The last joint of a robot arm has an open gap between the fixed link and the turning tool head. A ring must keep dust and splashes out, to IP54, and hide the screws round the head.

Datum: the link's end face, z = 0, with z toward the tool.
- Link: flat face from Ø76.6 to Ø79.4, greased.
- Head: starts at z = 2.4 with a flat end face from Ø66.8 to Ø76.2. Its Ø77 seat runs to a shoulder at z = 18.5, where the head becomes Ø80.
- Seven countersunk screw heads lie flush in the seat, round z = 10.2, 7 mm across.
- The ring turns with the head, up to 360° each way at 225°/s.
- Height errors of ring and joint together: ±0.5 mm.
- Drag must stay low; about 10 N on the face is acceptable.
- It is pulled off by hand to reach the screws.
- 200 a year.

One elastic ring can do both jobs: it grips the head by its own stretch and wipes the link with a lip. I press it in NBR, which stands the grease.

The bore is moulded at 76.2 mm, 1% under the seat, so it holds without adhesive and still comes off by hand. The body covers the screw heads completely.

The lip decides the rest. It is 1 mm thick measured radially, 0.83 mm square to its slope, leans outward and is drawn 0.8 mm past the link's face. With 0.5 mm of error either way it is still pressed back by 0.3 to 1.3 mm. The body's edge starts at z = 1.6 mm, which leaves room for the lip to fold instead of jamming.

That only works if the lip's height is sure. A heel inside the ring therefore rests on the head's end face at z = 2.4 mm, and the far end stops at 18.2 mm, 0.3 mm short of the shoulder, so the shoulder cannot push the lip forward.

The part in FreeCAD (millimetres):

```python
"""Tool band."""

import math
import FreeCAD as App
import Part
from FreeCAD import Vector

ROLL_GAP = 2.4
BAND_W = 10.5
BAND_T = 1.5
TOOL_BAND_W = 18.5
BAND_LIP, LIP_ROOM = 0.8, 1.6  # how far the link presses the lip back as drawn, and the room that the lip folds into
LIP_T, LIP_TIP, LIP_HEEL, LIP_ROOT = 1, 1.3, 3.7, 1.25  # the lip's thickness, measured radially, how far tip and heel lie under the band's outside, and the root's height
BAND_END_PLAY = 0.3  # a wide band is located at its lip, by its heel on the head's end face, and stays so far short of its seat's shoulder
BAND_STRETCH = 0.01  # a band is moulded so much smaller than its seat
HEAD_D = 80


def outline(*corners):
    """Half the section of a round piece, as (radius, z), from corners (diameter, z) or (diameter, z, chamfer)."""
    points, result = [(c[0] / 2, c[1]) for c in corners], []
    for k, (p, corner) in enumerate(zip(points, corners)):
        for q in (points[k - 1], points[(k + 1) % len(points)]) if len(corner) > 2 else ():
            result.append(tuple(a + (b - a) * corner[2] / math.dist(p, q) for a, b in zip(p, q)))
        result += [p] * (len(corner) == 2)
    return result


def turn(profile):
    points = [Vector(r, 0, z) for r, z in profile]
    section = Part.Face(Part.makePolygon(points + points[:1]))
    return section.revolve(Vector(0, 0, 0), Vector(0, 0, 1), 360)


def band_profile(d, w, t):
    """As moulded. Stretched onto its seat, it stands about half a millimetre proud, and its lip runs just inside the next link's edge."""
    bore, heel, tip, back = round((d - 2 * t) * (1 - BAND_STRETCH), 1), d - 2 * LIP_HEEL, d - 2 * LIP_TIP, w - BAND_END_PLAY * (w > BAND_W)
    return outline((bore, ROLL_GAP), (heel, ROLL_GAP), (heel, LIP_ROOT), (tip - 2 * LIP_T, -BAND_LIP), (tip, -BAND_LIP), (heel + 2 * LIP_T, LIP_ROOT),
                   (heel + 2 * LIP_T, LIP_ROOM), (d, LIP_ROOM, 0.3), (d, back, 0.3), (bore, back))


result = turn(band_profile(HEAD_D, TOOL_BAND_W, BAND_T))
Part.show(result)
```
